- Closes the underside of a control pedestal against lint; there is one pedestal at each front corner of a cabinet, and they mirror each other.
- The space for it is 282 mm wide and 315 mm deep. The pedestal's sheet walls bound it at the front, along the inner side and, with a lip, on the first 48.5 mm of the outer side. Behind the lip a removable panel closes the outer side, and a frame tube lies on top of the part's edge. At the rear the part meets the cabinet's 1 mm sheet floor, at the same height.
- An M16 levelling foot passes through, 76.5 mm from the outer side and 45 mm from the front.
- Above the part lies the foot's 10 mm steel plate, below it the foot's locknut, 24 mm across flats. The part is clamped between them.
- The machine weighs about 320 kg and stands on four such feet. With the locknut tight, a foot's load goes through the nut and this part into the plate.
- It is fixed to the pedestal walls for good, and painted with them.
- 240 a year.

Nothing rests on the open sheet except what falls inside the pedestal, so it can be thin. Under the locknut it is only squeezed. I have the nut tightened to 30 Nm, which presses with about 9400 N (30 Nm / (0.2 × 0.016 m)); half the machine on one foot adds at most 1570 N. On the ring between 18 and 22 mm (126 mm²) that makes about 87 MPa, and the steel yields at 140 MPa or more. I use 1 mm DC01 sheet, laser cut to 282 × 315 mm with 2 mm corner radii, and weld it to the pedestal's walls and, along the rear edge, to the cabinet's floor.

It stays flat, with no flanges. The foot's locknut already clamps it against a 10 mm plate, and the welds hold its edges, except for 266.5 mm of the outer one behind the lip. That stretch is held at both ends and stays unwelded, since the panel beside it must come off. A flat blank has another use: turned over, it fits the opposite pedestal, so one part covers both hands.

The hole for the foot is 18 mm, which leaves 1 mm all round the M16 stud. The stud finds its thread in the plate above, and the sheet must not pull it sideways. The 24 mm nut still covers the hole and bears on the sheet.

The part in OpenSCAD (millimetres):

```openscad
// Pedestal floor, as it lies in the right pedestal. The origin is the middle of the sheet; +X is the outer side, -Y the front.

$fn = 96;

eps = 0.01;

HALF_W = 1000;
KNEE_X = 715;
KNEE_Y = -335;
HALF_D = 650;
SHEET = 1.5;
IN_X = HALF_W - SHEET;
IN_Y = HALF_D - SHEET;
FLOOR_T = 1;
FOOT_X = 922;
FOOT_PLATE = [80, 90, 10];
FOOT_Y = FOOT_PLATE[1] / 2 - IN_Y;
PEDESTAL_FLOOR = [IN_X - KNEE_X - SHEET, HALF_D + KNEE_Y];
AT_PEDESTAL_FLOOR = [IN_X - PEDESTAL_FLOOR[0] / 2, PEDESTAL_FLOOR[1] / 2 - IN_Y];
FOOT_NUT = [FOOT_X, FOOT_Y] - AT_PEDESTAL_FLOOR;

CORNER_R = 2;
NUT_D = 18;


module rounded(size, r) {
    offset(r = r)
        square([size[0] - 2 * r, size[1] - 2 * r], center = true);
}


module pedestal_floor() {
    difference() {
        linear_extrude(height = FLOOR_T, center = true)
            rounded(PEDESTAL_FLOOR, CORNER_R);
        translate(FOOT_NUT)
            cylinder(d = NUT_D, h = FLOOR_T + 2 * eps, center = true);
    }
}


pedestal_floor();
```
